- Magnetic core of the armature in a two-pole series motor, 780 W at 12,000 rpm, for a hand tool.
- Datum: the shaft's axis and the core's front face.
- Shaft: a seat of 12.05 mm, 50 mm long, carries the core and takes its torque, 0.62 N m rated and 1.5 N m at peak.
- Stator: 46 mm bore, 50 mm long, level with the core at both ends. Each pole spans 117°.
- Winding: 24 coils of 16 turns, laid in by a flyer from outside and joined to a 24-bar commutator.
- Insulation: 0.2 mm paper between wire and core; a 0.8 mm strip must hold the wires in against the spin.
- Speed without load: 19,000 rpm.
- The flux in the core reverses 12,000 / 60 = 200 times a second each way.
- Cooling air passes over it; 3,000 a year.

Flux that swings at 200 Hz would drive heavy eddy currents through solid iron. I stack 100 laminations of 0.5 mm M400-50A, stamped and interlocked in the die, to 50 mm.

The outside is 45 mm, which leaves an air gap of 0.5 mm. The 12 mm bore is pressed onto the 12.05 mm seat.

Twelve slots take the 24 coils: 24 x 2 x 16 / 12 = 64 wires in each. A slot widens outward from 3.4 to 8 mm, so the teeth between keep an even width of about 3 mm and no part of a tooth saturates early. Some four teeth face a pole, 12 mm of iron together. Their flux splits to both sides of the shaft, where 6 mm remain between bore and slots: again 12 mm.

The mouths are 2 mm wide, enough for the wire to enter one turn at a time. The tooth tips overhang the slot on both sides and hold the closing strip at 19,000 rpm.

The model, in CadQuery:

```python
"""Armature core. Stack of 0.5 mm laminations"""

import cadquery as cq

ARMATURE_D = 45
CORE_L = 50
CORE_BORE = 12
SLOTS = 12
SLOT_ROOT = 12
SLOT_TOP = 20.8
SLOT_MOUTH = 2

# One pear-shaped slot of the armature
slot = (
    cq.Workplane("XY")
    .polyline([(SLOT_TOP, -4), (SLOT_ROOT, -1.7), (SLOT_ROOT, 1.7), (SLOT_TOP, 4)])
    .close()
    .extrude(CORE_L)
)
slot = slot.edges("|Z").edges("<X").fillet(1.2)
slot = slot.edges("|Z").edges(">X").fillet(2)

mouth = (
    cq.Workplane("XY")
    .center(ARMATURE_D / 2, 0)
    .rect(6, SLOT_MOUTH)
    .extrude(CORE_L)
)
slot = slot.union(mouth)

# The whole stack, bored and slotted
core = (
    cq.Workplane("XY")
    .circle(ARMATURE_D / 2)
    .circle(CORE_BORE / 2)
    .extrude(CORE_L)
)
for i in range(SLOTS):
    core = core.cut(slot.rotate((0, 0, 0), (0, 0, 1), i * 360 / SLOTS))

result = core
```
